At the back of a glass-lifting robot, an upright plate carries the steering tiller and shows the driver the vacuum state. It stands on a level steel deck; heights here are from the deck's top, and sides from the middle. Two tiller lugs, 72 mm wide, join its rear face at 14 to 23 mm and 84 to 94 mm up, and the tiller's stop noses strike it 34 to 40 mm up, 18 to 48 mm either side. An M12 × 1 proximity switch must look out 37 mm up and 26 mm to the right, and there must be room for two 62 mm gauges with 13.2 mm stems and two 22 mm signal units with 29 mm heads. A person may lean on the tiller with 500 N, 450 mm behind the plate, outdoors; 150 are needed a year.

The lean decides the thickness. At the deck it makes 500 N × 0.45 m = 225 N m. A plate 160 mm wide and 9.53 mm thick has a section modulus of 2,420 mm³ there, so it sees 93 MPa, which S355 carries easily. It is laser-cut, welded to the deck along its foot and painted.

The lugs take the middle, so the other units go round them. The signal units sit 56 mm out, 69 mm up, with their heads 5.5 mm clear of the lugs' sides. The gauges sit 42 mm out and 129 mm up, just above the upper lug, which sets the height of 164 mm. Their holes are 14 mm for the stems, and the signal holes 22.3 mm.

The switch screws into a thread in the plate itself, so its gap is set by turning it, and one thin nut locks it. The top corners are rounded to 12 mm because people brush past them.

The model, in OpenSCAD:

```openscad
// Handle plate. Y is the height above the ground, with the deck's top at 686.35; X runs to the left from the middle, and Z forward from the rear face.

$fn = 96;

T6 = 6.35;
T10 = 9.53;
RAIL_HIGH = 680;
BUTTON_HOLE = 22.3;
HANDLE_HALF = 80;
HANDLE_TOP = 850;
HANDLE_R = 12;
GAUGES = [[-42, 815], [42, 815]];
SIGNALS = [[-56, 755], [56, 755]];
TILLER_QUADRANT_Z = 720;
TILLER_SWITCH_Y = -26;
SWITCH_D = 12;

TILLER_SWITCH = [TILLER_SWITCH_Y, TILLER_QUADRANT_Z + T6 / 2];

module outline() {
    bottom = RAIL_HIGH + T6;
    hull() {
        translate([-HANDLE_HALF, bottom])
            square([2 * HANDLE_HALF, HANDLE_TOP - HANDLE_R - bottom]);
        for (side = [-1, 1])
            translate([side * (HANDLE_HALF - HANDLE_R), HANDLE_TOP - HANDLE_R])
                circle(r = HANDLE_R);
    }
}

module holes(diameter, spots) {
    for (spot = spots)
        translate(spot)
            circle(d = diameter);
}

linear_extrude(height = T10)
    difference() {
        outline();
        holes(SWITCH_D, [TILLER_SWITCH]);
        holes(BUTTON_HOLE, SIGNALS);
        holes(14, GAUGES);
    }
```
